- Seals the side covers of a robot's forearm, behind which belts and motors run, against grinding dust and grease. Two covers, mirror images; 800 gaskets a year.
- Datum: centre of the forearm's round tip, in mm.
- The rim's outline runs tangent round six circles (x, y, radius): (0, 0, 59), (51, −47.5, 10), (265, −58, 70), (336, 20, 27), (338, 83, 26), (280, −100, 216). The second and third lie outside it, as hollow corners.
- The machined rim is 5 wide, inward from that outline.
- Eight M4 screws in posts 11 across, at (−51.5, −10), (13, 56.5), (155, 87.5), (292, 109.5), (357, 55), (293, 12.5), (155, −6), (50, −31). On one side of the forearm, a bore 97 across round the datum takes 1.5 mm off the first post.
- The covers are cast and faced, and come off for belt service.

The rim leaves a 5 mm track, so the gasket is a closed strip of that width. NBR stands the grease. I cut it from 1 mm sheet, which the screws squeeze to about 0.8 mm; that takes up small errors of two machined faces.

The screws stand 5.8 to 6.6 mm inside the outline, so their holes would cut into the strip's inner edge. Each therefore gets a round eye, 10.4 mm across, which stays within the 11 mm post. With a 4.5 mm hole this leaves about 3 mm of rubber round the screw on the inside and 3.5 to 4.3 mm toward the open air. Only on the post that the bore cuts does the eye overhang, by 1.2 mm; 1.7 mm of rubber stays clamped there between hole and bore, which still keeps dust out. The eyes also keep the limp strip in place while the cover goes on.

The piece is flat and the same on both faces. Turned over, it fits the mirrored side, so one part serves both covers. Laser cutting follows the outline without a die.

The model, in CadQuery:

```python
"""Cover gasket. The centre of the forearm's round tip lies at x = -630, y = 0."""

import math
import cadquery as cq

FOREARM_L = 630  # from the origin to the tip's centre
CLEAR = {3: 3.4, 4: 4.5, 5: 5.5, 6: 6.6, 8: 9, 10: 11}
GASKET_SHEET = 1
TIP_R = 59
TRAY_WALL = 5
TIP = (-FOREARM_L, 0)
BEAM = [(*TIP, TIP_R), (-579, -47.5, -10), (-365, -58, -70), (-294, 20, 27), (-292, 83, 26), (-350, -100, 216)]  # side outline
COVER_SCREWS = [(-681.5, -10), (-617, 56.5), (-475, 87.5), (-338, 109.5), (-273, 55), (-337, 12.5), (-475, -6), (-580, -31)]


def bends(outline, grow=0.0):
    """For each circle of an outline: where the outline meets it, the middle of its arc, and where it leaves."""
    pairs = zip(outline, outline[1:] + outline[:1])
    normals = [math.atan2(b[1] - a[1], b[0] - a[0]) - math.acos((a[2] - b[2]) / math.dist(a[:2], b[:2])) for a, b in pairs]
    for (u, v, r), meet, leave in zip(outline, normals[-1:] + normals, normals):
        turn = (leave - meet) % math.tau - (math.tau if r < 0 else 0)
        yield [(u + (r + grow) * math.cos(a), v + (r + grow) * math.sin(a)) for a in (meet, meet + turn / 2, leave)]


def wrap(outline, grow=0.0):
    """The closed wire of an outline, grown all round by so much."""
    arcs = list(bends(outline, grow))
    path = cq.Workplane("XY").moveTo(*arcs[-1][2])
    for meet, middle, leave in arcs:
        path = path.lineTo(*meet).threePointArc(middle, leave)
    return path.close()


screws = cq.Workplane("XY").pushPoints(COVER_SCREWS)

gasket = (
    wrap(BEAM).extrude(GASKET_SHEET)
    .cut(wrap(BEAM, -TRAY_WALL).extrude(GASKET_SHEET))
    .union(screws.circle(5.2).extrude(GASKET_SHEET))
    .cut(screws.circle(CLEAR[4] / 2).extrude(GASKET_SHEET))
)

result = gasket
```
